A drone's removable rotor arm plugs into this fitting at the end of a fixed 40 × 1 mm aluminium tube. Measured inward from the joint face: the tube ends at 35 mm; the arm's 32 mm spigot enters 45 mm, with a 3 mm key standing out to 19.4 mm from the axis at 12 mm; a hand collar threaded M42 × 1.5 pulls the arm home; and a connector's carrier, 29 mm across and 4 mm thick, sits at 54 to 58 mm. A plastic shell with a 42 mm bore surrounds the fitting from 17 mm inward. It must be sealed, slide outward by 3.9 mm as it swells, and not turn: two opposite 3 mm pins in it, at 27 mm and a quarter turn from the key, reach in to 18.5 mm from the axis. The joint carries 24 N·m and is used at every set-up in rain and dust. 720 a year.

Stress is low here: about 26 N·m where the tube ends, on 37.7 mm outside with a 32 mm bore, gives about 10 MPa. Fit and wear decide, so I turn the socket from 7075 and hard anodise it.

It is 63 mm long. The inner 28 mm is turned to 37.7 mm and bonded inside the tube, with 0.15 mm for glue all round. The M42 × 1.5 thread takes the outer 10.5 mm, with a relief behind it.

A notch 3.1 mm wide and 14.5 mm deep, flared at its mouth, takes the key. The groove for the spigot's O-ring lies further in than the notch, so water that enters there stops at the ring.

Outside, a groove with a 39 mm root holds a 2 mm O-ring. In the 42 mm bore it is squeezed by 25%. Two milled keyways let the shell's pins travel 4.5 mm outward but not round; they leave 2 mm of wall over the bore. A 2 mm ledge behind the connector's carrier takes the push of plugging in.

CAD program (CadQuery, mm):

```python
"""Stub socket. The stub is the plastic shell, and the spar is the fixed tube.

z runs outward from the socket's inner end, so the joint face is at z = 63.
Names that end in _R are distances from the aircraft's axis; the joint face is at 378.
"""

import cadquery as cq

STUB_BORE = 42
STUB_FLOAT = 4
STUB_PIN_R = 351
STUB_PIN_L = 5
SPAR_D = 40
SPAR_WALL = 1
FACE_R = 378
THREAD_D = 42
THREAD_L = 10.5
SOCKET_L, SOCKET_LAP, SOCKET_TAIL_BORE, SOCKET_PLAY, RELIEF_D, RELIEF_L = 63, 28, 34, 0.3, 39.6, 2.5
STUB_SEAL_R = 346.6
STUB_GROOVE = (39, 2.6)
KEYWAY_W, KEYWAY_FLOOR, KEYWAY_SPARE = 3.1, 18, 0.5
SPIGOT_D = 32
SPIGOT_L = 45
LAND_BORE = 25
GLUE_GAP = 0.3
NOTCH_W, NOTCH_DEPTH, NOTCH_FLARE = 3.1, 14.5, 1.5
GROOVE_W = 2
GROOVE_DEPTH = 1.2
SOCKET_SEAL = 45
CARRIER_SEAT = 29.2
CARRIER_R = 320
CARRIER_LEDGE = 2
SOCKET_R = FACE_R - SOCKET_L


def turned(*profile):
    """A body of revolution about z, from (diameter, z) corners."""
    return (
        cq.Workplane("XZ")
        .polyline([(d / 2, z) for d, z in profile])
        .close()
        .revolve(360, (0, 0, 0), (0, 1, 0))
    )


SOCKET_SEAT_D, SOCKET_TAIL_D, SOCKET_CARRIER = STUB_BORE - SOCKET_PLAY, SPAR_D - 2 * SPAR_WALL - GLUE_GAP, CARRIER_R - SOCKET_R
SOCKET_RELIEF = SOCKET_L - THREAD_L - RELIEF_L
SOCKET_OUTSIDE = [  # diameter, z
    (SOCKET_TAIL_D - 1, 0), (SOCKET_TAIL_D, 0.5), (SOCKET_TAIL_D, SOCKET_LAP), (SPAR_D, SOCKET_LAP), (SOCKET_SEAT_D, SOCKET_LAP + 1.5), (SOCKET_SEAT_D, SOCKET_RELIEF),
    (RELIEF_D, SOCKET_RELIEF), (RELIEF_D, SOCKET_L - THREAD_L), (THREAD_D, SOCKET_L - THREAD_L), (THREAD_D, SOCKET_L - 1), (THREAD_D - 2, SOCKET_L)]
SOCKET_INSIDE = [
    (SPIGOT_D + 1.2, SOCKET_L), (SPIGOT_D, SOCKET_L - 1), (SPIGOT_D, SOCKET_L - SPIGOT_L - 1), (CARRIER_SEAT, SOCKET_L - SPIGOT_L - 2.5), (CARRIER_SEAT, SOCKET_CARRIER),
    (LAND_BORE, SOCKET_CARRIER), (LAND_BORE, SOCKET_CARRIER - CARRIER_LEDGE), (SOCKET_TAIL_BORE, SOCKET_CARRIER - CARRIER_LEDGE), (SOCKET_TAIL_BORE, 0.3), (SOCKET_TAIL_BORE + 0.6, 0)]
KEYWAY = (STUB_PIN_R - SOCKET_R - KEYWAY_SPARE, STUB_PIN_R - SOCKET_R + STUB_FLOAT + KEYWAY_SPARE)  # the centres of its ends

socket = turned(*SOCKET_OUTSIDE, *SOCKET_INSIDE)
socket = socket.cut(
    cq.Workplane("XY", origin=(0, 0, SOCKET_SEAL)).circle(SPIGOT_D / 2 + GROOVE_DEPTH).extrude(GROOVE_W / 2, both=True)
)

# notch for the arm's key
notch_plane = cq.Workplane("YZ", origin=(0, 0, SOCKET_L))
notch = notch_plane.slot2D(2 * NOTCH_DEPTH, NOTCH_W, 90).extrude(THREAD_D)
flare = notch_plane.polygon(4, NOTCH_W + 2 * NOTCH_FLARE).extrude(THREAD_D)
socket = socket.cut(notch).cut(flare)

# groove for the stub's O-ring
socket = socket.cut(
    cq.Workplane("XY", origin=(0, 0, STUB_SEAL_R - SOCKET_R))
    .circle(STUB_BORE / 2)
    .circle(STUB_GROOVE[0] / 2)
    .extrude(STUB_GROOVE[1] / 2, both=True)
)

for side in (1, -1):  # keyways for the stub's pins
    plane = cq.Plane(origin=(0, side * KEYWAY_FLOOR, sum(KEYWAY) / 2), xDir=(0, 0, 1), normal=(0, side, 0))
    socket = socket.cut(
        cq.Workplane(plane).slot2D(KEYWAY[1] - KEYWAY[0] + KEYWAY_W, KEYWAY_W).extrude(STUB_PIN_L)
    )

result = socket
```
